Where a micro servo's brass output shaft leaves the glass-filled nylon case, it needs a bearing. The journal is 3.96 mm across and swings through 180 degrees, greased, with up to 48 N sideways; a 4.5 mm collar below it can press upward with 50 N. The case offers a seat 4.8 mm in diameter and 1.1 mm deep, entered from inside and closed by a shoulder with a 4.15 mm hole, and the bearing must stay put there without turning. Supply 200,000 a year.

A short sleeve is enough for slow swinging: 48 N on 4.0 x 1.1 mm is 11 MPa, which phosphor bronze carries with grease. It is turned from bar, with bore and outside finished in one holding so that they run true.

I use the seat's full 1.1 mm depth. The outside is knurled and 4.85 mm across, so it presses 0.05 mm tight into the nylon and cannot turn. The bore is 4.00 mm, 0.04 mm over the journal, because pressing closes it slightly and some play must remain.

The lower face stays flat right to the bore. There the 4.5 mm collar finds a ring 0.25 mm wide, and 50 N on its 3.3 mm² is 15 MPa. A 0.12 mm chamfer on the upper outer edge leads the bush into the seat and clears the corner at the shoulder.

The model, in CadQuery:

```python
"""Output bush."""

import cadquery as cq

PRESS = 0.05
BUSH_BORE, BUSH_SEAT_D, BUSH_L, BUSH_CHAMFER = 4.0, 4.8, 1.1, 0.12

outer = BUSH_SEAT_D + PRESS
bush = (
    cq.Workplane("XY")
    .circle(outer / 2)
    .circle(BUSH_BORE / 2)
    .extrude(BUSH_L)
    .faces(">Z")
    .edges(cq.selectors.RadiusNthSelector(-1))
    .chamfer(BUSH_CHAMFER)
)

result = bush
```
